At the rear of a mobile robot two metal contacts meet a charging dock. Your part holds them and keeps them apart from the steel skin.

Datum: the midpoint between the contacts, on the inner face of the skin, which is 1.21 mm thick.
- Contacts: at 25 mm to each side, heads 25 mm in diameter. They pass through 32 mm holes in the skin and seat on your part. Each has an M6 stud 22 mm long, which must also take a 1.6 mm washer, a 3 mm nut, a ring terminal and a 7 mm lock nut.
- Skin: M4 holes at 51 mm to each side.

The contacts carry 6 A at under 30 V. If the robot backs in too hard, its wheels push with about 200 N, shared by the two contacts and directed into the robot. The air can be damp with disinfectant. 800 a year.

Acetal insulates, takes up little water and is stiff enough to be a plain plate, so the block is laser-cut from 6 mm sheet with no further shaping.

It is 120 × 44 mm. The height covers the skin's 32 mm holes with 6 mm to spare above and below, and the length reaches past the M4 screws. The contacts are centred by 6.6 mm holes, which leaves 3.5 mm of air between each head and the steel round it.

A hard docking puts 100 N on each contact, 26 mm from the nearest screw: 2,600 N mm. Across the contact's hole the section is (44 − 6.6) × 6² / 6 = 224 mm³, so the stress is about 12 MPa, far below what acetal bears.

Washer, nuts and 6 mm of block use 17.6 mm of the 22 mm stud, which leaves room for the terminal. The corners have a 5 mm radius.

The model, in FreeCAD:

```python
"""Contact block."""

import FreeCAD as App
import Part
from FreeCAD import Vector


def pair(x, y):
    return [(-x, y), (x, y)]


clear = {3: 3.4, 4: 4.5, 5: 5.5, 6: 6.6}
dock_size = (120, 44)
dock_t = 6
contact_x = 25
dock_screw_x = 51

length, width = dock_size
part = Part.makeBox(length, width, dock_t, Vector(-length / 2, -width / 2, 0))
corners = [e for e in part.Edges if abs(e.CenterOfMass.z - dock_t / 2) < 1e-6]
part = part.makeFillet(5, corners)

holes = [
    Part.makeCylinder(diameter / 2, dock_t + 2, Vector(x, y, -1))
    for diameter, at in (
        (clear[6], pair(contact_x, 0)),
        (clear[4], pair(dock_screw_x, 0)),
    )
    for x, y in at
]
part = part.cut(holes)

result = part
Part.show(result)
```
